This bracket carries the left driven wheel of a floor robot and swings so that the wheel follows the floor. Datum: the wheel axis and the bracket's inner face.

- Reducer: body 104 mm, its flange seated 40 mm outward, eight M8 on a 124 circle.
- Swing pin: 25 mm, pressed in, 90 ahead of the axis and 40 below.
- Coil spring with a buffer inside it, 40 mm across: stands 100 behind the axis, 8 below it and 20 outward. A fixed upright post of 14 mm runs through its middle.
- Swing: 1.1 degrees up, where the bracket lands on a 20 mm steel collar of the post, 4 below the axis, and 3.9 down, where it lands on a frame edge 117 behind and 38 below.
- Wheel housing: two M5, 84 ahead and behind, 16 below. Cable saddle: M4 on the inner face, 62 above.
- Nothing lower than 75 below the axis.
- Wheel 200 mm across, its middle 84 outward: load up to 5 kN; torque 120 N m, driving or braking.
- 300 a year, on dusty indoor floors.

The reducer's flange seats 40 mm out from the inner face, so one 40 mm plate gives both faces. It is flame cut from ground S355, and the bore, pin hole and heel are milled.

A ring of 72 mm radius surrounds the 104.1 bore and leaves 6 mm outside the M8 threads. It tapers ahead into an eye of 22 mm radius round the pin.

Behind, a heel 16 mm thick carries the spring. Its underside is 24 below the axis, which makes it meet the frame's edge at 3.9 degrees. Its worst load comes under braking, with 5 kN on the wheel and 1.2 kN at the floor, 60 below the pin. If the far edge of the post's collar, 110 behind the axis, takes all of it, it pushes back with 2.6 kN ((5 x 90 + 1.2 x 60)/200), about 64 MPa at the heel's root before any notch effect.

The wheel stands 64 outside the plate's middle, so its load also twists the arm with 320 N m (5 x 64). Just behind the pin hole the arm is 66 deep, and the twist gives about 13 MPa of shear there.

The post passes through a slot 16 wide and 19 long. The extra length is needed because the heel shifts up to 1.7 mm along as it swings. Fillets of 10 below and 5 above blend the heel into the ring.

CAD program (FreeCAD, mm):

```python
"""Left drive bracket, lying on its inner face: from the wheel axis, x points ahead, y up and z outward.

The outline is drawn for the right side, with ahead toward -x, and mirrored at the end.
"""

import math
import FreeCAD as App
import Part
from FreeCAD import Vector

X, Y, Z = Vector(1, 0, 0), Vector(0, 1, 0), Vector(0, 0, 1)
DOWN = Vector(0, 0, -1)
SIDES = (-1, 1)
PITCH = {3: 0.5, 4: 0.7, 5: 0.8, 6: 1.0, 8: 1.25, 10: 1.5, 12: 1.75}


def pairs(*points):
    """Points on the left and on the right."""
    return [(side * p[0], *p[1:]) for p in points for side in SIDES]


def polar(r, angle, centre=(0, 0)):
    return centre[0] + r * math.cos(math.radians(angle)), centre[1] + r * math.sin(math.radians(angle))


def circle_of(count, pcd, start=0, centre=(0, 0)):
    return [polar(pcd / 2, start + 360 * k / count, centre) for k in range(count)]


PIN_D = 25
WHEEL_D = 200
AXLE_Z = WHEEL_D / 2
BRACKET_X = 296
BRACKET_T = 40
REDUCER_D = 104
REDUCER_PCD = 124
SWING_AT, SWING_EYE_R, BRACKET_R = (-90, 60), 22, 72  # the pin's distance behind the axis, and its height over the floor, as in HEEL; the axis is at AXLE_Z
HEEL = (76, 92)
HEEL_END = 120
HEEL_SLOT = (19, 16)
SPRING_AT = (BRACKET_X + BRACKET_T / 2, 100)
HOUSING_SCREWS = pairs((84, sum(HEEL) / 2 - AXLE_Z))
BRACKET_SADDLE_R = 62


def line(a, b):
    return Part.LineSegment(Vector(*a), Vector(*b)).toShape()


def arc(a, b, c):
    return Part.Arc(Vector(*a), Vector(*b), Vector(*c)).toShape()


def reamed(x, y, d, sink):
    """Cutters for a through hole, chamfered at the outer face."""
    return [Part.makeCylinder(d / 2, BRACKET_T, Vector(x, y, 0)),
            Part.makeCone(sink / 2, d / 2, (sink - d) / 2, Vector(x, y, BRACKET_T), DOWN)]


def tapped(points, z, d, depth, along=DOWN):
    """Cutters for blind threads. A blind thread has three pitches of core hole beyond it."""
    cutters = []
    for x, y in points:
        at = Vector(x, y, z)
        cutters.append(Part.makeCylinder(d / 2, depth, at, along))
        cutters.append(Part.makeCylinder((d - PITCH[d]) / 2, depth + 3 * PITCH[d], at, along))
    return cutters


HEEL_V, SWING_V = [z - AXLE_Z for z in HEEL], SWING_AT[1] - AXLE_Z
REDUCER_SCREWS = circle_of(8, REDUCER_PCD, 22.5)


def heel_fillet(v, r, side):
    """Points on the ring, midway and on the heel, of the fillet where the heel's edge at v meets the ring."""
    cv = v + side * r
    reach = BRACKET_R + r
    cu = math.sqrt(reach ** 2 - cv ** 2)
    on_ring = (cu * BRACKET_R / reach, cv * BRACKET_R / reach)
    du, dv = -cu / reach, -cv / reach - side
    size = math.hypot(du, dv)
    return on_ring, (cu + r * du / size, cv + r * dv / size), (cu, v)


def bracket_outline():
    """The ring round the reducer, with the eye ahead of it and the heel behind."""
    foot, top = HEEL_V
    eye = (SWING_AT[0], SWING_V)
    turn = math.degrees(math.atan2(SWING_V, SWING_AT[0]))
    angle = math.degrees(math.acos((BRACKET_R - SWING_EYE_R) / math.hypot(*eye)))
    ring_top, ring_foot = polar(BRACKET_R, turn - angle), polar(BRACKET_R, turn + angle)
    eye_top, eye_foot = polar(SWING_EYE_R, turn - angle, eye), polar(SWING_EYE_R, turn + angle, eye)
    foot_ring, foot_mid, foot_heel = heel_fillet(foot, 10, -1)
    top_ring, top_mid, top_heel = heel_fillet(top, 5, 1)
    return Part.Face(Part.Wire([
        arc(top_ring, (0, BRACKET_R), ring_top),
        line(ring_top, eye_top),
        arc(eye_top, polar(SWING_EYE_R, turn, eye), eye_foot),
        line(eye_foot, ring_foot),
        arc(ring_foot, polar(BRACKET_R, -60), foot_ring),
        arc(foot_ring, foot_mid, foot_heel),
        line(foot_heel, (HEEL_END, foot)),
        line((HEEL_END, foot), (HEEL_END, top)),
        line((HEEL_END, top), top_heel),
        arc(top_heel, top_mid, top_ring),
    ]))


def heel_slot():
    length, width = HEEL_SLOT
    x, y, z, r = SPRING_AT[1], HEEL_V[1], BRACKET_T / 2, width / 2
    a, b = x - (length - width) / 2, x + (length - width) / 2
    outline = Part.Wire([
        line((a, y, z - r), (b, y, z - r)),
        arc((b, y, z - r), (b + r, y, z), (b, y, z + r)),
        line((b, y, z + r), (a, y, z + r)),
        arc((a, y, z + r), (a - r, y, z), (a, y, z - r)),
    ])
    return Part.Face(outline).extrude(Y * (HEEL[0] - HEEL[1]))


def make_drive_bracket():
    bracket = bracket_outline().extrude(Z * BRACKET_T)
    cutters = [
        *reamed(0, 0, REDUCER_D + 0.1, REDUCER_D + 1.5),
        *tapped(REDUCER_SCREWS, BRACKET_T, 8, 18),
        *tapped(HOUSING_SCREWS, BRACKET_T, 5, 11),
        *reamed(SWING_AT[0], SWING_V, PIN_D, PIN_D + 1),
        *tapped([(0, BRACKET_SADDLE_R)], 0, 4, 10, Z),
        heel_slot(),
    ]
    for cutter in cutters:
        bracket = bracket.cut(cutter)
    return bracket


def make_left_drive_bracket():
    return make_drive_bracket().mirror(Vector(0, 0, 0), X)


result = make_left_drive_bracket()
Part.show(result)
```
